Two coolers in a refrigerated counter work one after the other, and this part takes the refrigerant from the first to the second.

Each cooler ends in a 6.35 mm copper tube that points straight down. The ends are 417 apart and level; take the point midway between them as datum. The cabinet's underside is 69 above.

A 9.5 mm suction line runs parallel to the line between the ends, directly below it, with its centre 106.7 below the datum. Both pipes get 9 mm of insulation, and the insulated pipes should lie against each other so that they can be tied together.

The refrigerant is R600a near -10 °C at about 1 bar absolute; at rest in a hot kitchen it reaches a little over 4 bar. The circuit must stay tight for life, without service joints. Build quantity: 2,000 a year.

A circuit that must never leak is best brazed, and the tubes it meets are copper, so this is soft copper tube too. At 7.94 mm outside with a 0.7 wall, its bore is 6.54. It slips over the 6.35 ends with 0.19 of play for the braze, and no fittings or flared ends are needed.

The pipe is a wide U. Each leg overlaps its tube by 8 mm. The level run lies 80 below the datum, which puts its centre 26.7 above the suction line: the two pipe radii plus two 9 mm layers of insulation.

The two bends have a 20 mm radius, about 2.5 diameters, which soft tube takes on an ordinary bender. Pressure hardly matters: at 4 bar the wall sees about 2 MPa.

CAD program (CadQuery, mm):

```python
"""Link pipe."""

import cadquery as cq

PLATE = 1.52
BOTTOM = 21
DECK = BOTTOM + PLATE
OPEN_W = 365
MULLION_W = 100
BAY = OPEN_W + MULLION_W
LINK_D, LINE_D, LINE_WALL, SOCKET = 7.938, 9.525, 0.7, 8
COLUMN_PITCH = 48
TAIL_END = 215
CAPILLARY_D = 2
LAG = 9
LIQUID_Z = 80

TAIL_X, LINE_R = BAY / 2 + COLUMN_PITCH / 2, 20
CAPILLARY_Z = DECK + LIQUID_Z - TAIL_END
LINE_Z = CAPILLARY_Z + (LINE_D + CAPILLARY_D) / 2  # the capillary is soldered along the suction line's underside for 0.85 m
LINK_Z = LINE_Z + (LINE_D + LINK_D) / 2 + 2 * LAG

x = TAIL_X - COLUMN_PITCH
path = (
    cq.Workplane("XZ")
    .moveTo(-x, SOCKET)
    .lineTo(-x, LINK_Z + LINE_R)
    .tangentArcPoint((-x + LINE_R, LINK_Z), relative=False)
    .lineTo(x - LINE_R, LINK_Z)
    .tangentArcPoint((x, LINK_Z + LINE_R), relative=False)
    .lineTo(x, SOCKET)
)
d = LINK_D
wall = LINE_WALL

result = (
    cq.Workplane("XY", origin=(-x, 0, SOCKET))
    .circle(d / 2)
    .circle(d / 2 - wall)
    .sweep(path)
)
```
